A compact camera of 150 g rides at the nose of a multirotor, and this piece carries it. Datum is the plane that the camera's back leans on, at the centre line, with y forward. Four soft dampers hold the piece from below at (±30, -21) and (±19, 40) mm; their 7 mm necks suit a 3 mm thick plate.

Cameras are 18 to 36 mm deep, with a 1/4-20 socket mid-depth. The thumb screw must stay captive when no camera is fitted: it carries an 11 mm clip, 0.7 mm thick, 2 mm above the plate's underside. A metal back plate, 23 mm wide and 4.76 mm thick, is centred 31 mm to the right, its front in the datum plane. Two M3 screws, 12 mm apart and 5 mm above its lower edge, hold it from behind. A 10 N knock can reach that plate's top, 51 mm up. Ten a year.

Shelf, back wall and screw seat have to be one light piece, and ten a year suits printing. I use PETG and print it with the shelf on the bed, so it needs no support.

The shelf is 3 mm thick, as the dampers ask, and runs forward to y = 49 mm to reach the front pair. A slot 6.8 mm wide lets the screw slide from 9 to 19 mm off the datum plane, which covers half of every camera depth. A recess 1 mm deep round the slot takes the 0.7 mm clip below the camera's seat, so the screw stays captive and every camera sits flat. With the front dampers at y = 40 mm, a 36 mm camera would overlap their 10 mm lips by 1 mm. I therefore put that pair 2 mm further forward, at y = 42 mm, where the lips begin at 37 mm and leave 1 mm free. I ask the designer of the deck below to move its two front damper holes forward by the same 2 mm.

Behind the camera a wall 31 mm high above the shelf, thickened to 17 mm lower down, stops it from turning on its single screw. To the right a block 7 mm thick and 19 mm high above the shelf backs the metal plate, with two 3.6 mm holes for its screws. The knock's 510 N mm gives 14 MPa if 24 mm of the shelf's width takes it alone, which PETG bears.

CAD program (FreeCAD, mm):

```python
"""Camera bracket. A shelf on four dampers. The camera is screwed down by its tripod socket; the wall and the metal back plate keep it from turning."""

import math

import FreeCAD as App
import Part
from FreeCAD import Vector

M3_WIDE = 3.6
DAMPERS = [(way * x, y) for x, y in ((30, 180), (19, 243)) for way in (-1, 1)]  # about the centre of mass of camera and bracket; the front lips clear a camera 36 deep
DAMPER_NECK = 7
BRACKET_Y, BRACKET_X, BRACKET_REAR, BRACKET_FRONT, BRACKET_T = 201, 40, -30, 20, 3  # BRACKET_Y is the datum plane's place in the aircraft's own y, which DAMPERS use too; REAR and FRONT count from that plane
SHELF_NOSE_X, SHELF_NOSE = 26, 49  # the shelf runs on under the camera to its front dampers
WALL_X, WALL_H, BUTTRESS_DEPTH, BUTTRESS_LOW = -12, 34, 14, 18
FRAME_X = 31
FRAME_W = 23
FRAME_T, FRAME_SCREW_X, FRAME_SCREW_Z = 4.76, 6, 5  # 3/16 inch plate
SHOE_T, SHOE_H, FRAME_GAP = 7, 22, 0.5
CAMERA_SLOT = (9, 19)
CAMERA_SLOT_W = 6.8
KEEPER_RECESS = (26, 12, 1)


def outline(points):
    """A closed outline through (x, y) or (x, y, corner radius)."""
    pieces = []
    for i, point in enumerate(points):
        corner = Vector(point[0], point[1], 0)
        if len(point) == 2:
            pieces.append([corner])
            continue
        radius = point[2]
        back = (Vector(*points[i - 1][:2], 0) - corner).normalize()
        ahead = (Vector(*points[(i + 1) % len(points)][:2], 0) - corner).normalize()
        half = back.getAngle(ahead) / 2
        reach = radius / math.tan(half)
        middle = corner + (back + ahead).normalize() * (radius / math.sin(half) - radius)
        pieces.append([corner + back * reach, middle, corner + ahead * reach])
    edges = []
    for piece, following in zip(pieces, [*pieces[1:], pieces[0]]):
        if len(piece) == 3:
            edges.append(Part.Arc(*piece).toShape())
        edges.append(Part.LineSegment(piece[-1], following[0]).toShape())
    return Part.Face(Part.Wire(edges))


def slot(start, end, width, z, height):
    """An upright slot along y; start and end are the centres of its round ends."""
    r = width / 2
    a, b, c, d = Vector(r, start, z), Vector(r, end, z), Vector(-r, end, z), Vector(-r, start, z)
    wire = Part.Wire([
        Part.LineSegment(a, b).toShape(),
        Part.Arc(b, Vector(0, end + r, z), c).toShape(),
        Part.LineSegment(c, d).toShape(),
        Part.Arc(d, Vector(0, start - r, z), a).toShape(),
    ])
    return Part.Face(wire).extrude(Vector(0, 0, height))


def upright(face, depth):
    """Stand an XY face up in the XZ plane and extrude it towards -y."""
    return face.rotated(Vector(0, 0, 0), Vector(1, 0, 0), 90).extrude(Vector(0, -depth, 0))


shoe_left, shoe_right = FRAME_X - FRAME_W / 2, FRAME_X + FRAME_W / 2
shelf = outline([(-BRACKET_X, BRACKET_REAR, 6), (BRACKET_X, BRACKET_REAR, 6), (shoe_right, -FRAME_T - SHOE_T - 3), (shoe_right, 0), (BRACKET_X, 14, 4),
                 (SHELF_NOSE_X, BRACKET_FRONT + 4, 4), (SHELF_NOSE_X, SHELF_NOSE, 7), (-SHELF_NOSE_X, SHELF_NOSE, 7), (-SHELF_NOSE_X, BRACKET_FRONT, 3), (-BRACKET_X, BRACKET_FRONT, 8)])
wall = outline([(WALL_X, 0), (shoe_left - FRAME_GAP, 0), (shoe_left - FRAME_GAP, WALL_H + 1), (WALL_X + 5, WALL_H, 3), (WALL_X, WALL_H - 6)])
buttress = outline([(WALL_X, 0), (shoe_left - FRAME_GAP, 0), (shoe_left - FRAME_GAP, BUTTRESS_LOW), (WALL_X + 3, WALL_H - 4), (WALL_X, WALL_H - 6)])

bracket = shelf.extrude(Vector(0, 0, BRACKET_T)).multiFuse([
    upright(wall, BRACKET_T),
    upright(buttress, BRACKET_T + BUTTRESS_DEPTH),
    Part.makeBox(FRAME_W + 1, SHOE_T, SHOE_H, Vector(shoe_left - 1, -FRAME_T - SHOE_T, 0)),
]).removeSplitter()

holes = [Part.makeCylinder(M3_WIDE / 2, FRAME_T + SHOE_T, Vector(FRAME_X + way * FRAME_SCREW_X, 0, BRACKET_T + FRAME_SCREW_Z), Vector(0, -1, 0))
         for way in (-1, 1)]
holes += [Part.makeCylinder(DAMPER_NECK / 2, BRACKET_T, Vector(x, y - BRACKET_Y, 0)) for x, y in DAMPERS]
holes.append(slot(*CAMERA_SLOT, CAMERA_SLOT_W, 0, BRACKET_T))  # clears 1/4-20
for hole in holes:
    bracket = bracket.cut(hole)

length, width, depth = KEEPER_RECESS
recess = slot(CAMERA_SLOT[0], CAMERA_SLOT[0] + length - width, width, BRACKET_T - depth, depth)  # the screw's clip lies below the camera's seat
bracket = bracket.cut(recess)

result = bracket.removeSplitter()
Part.show(result)
```
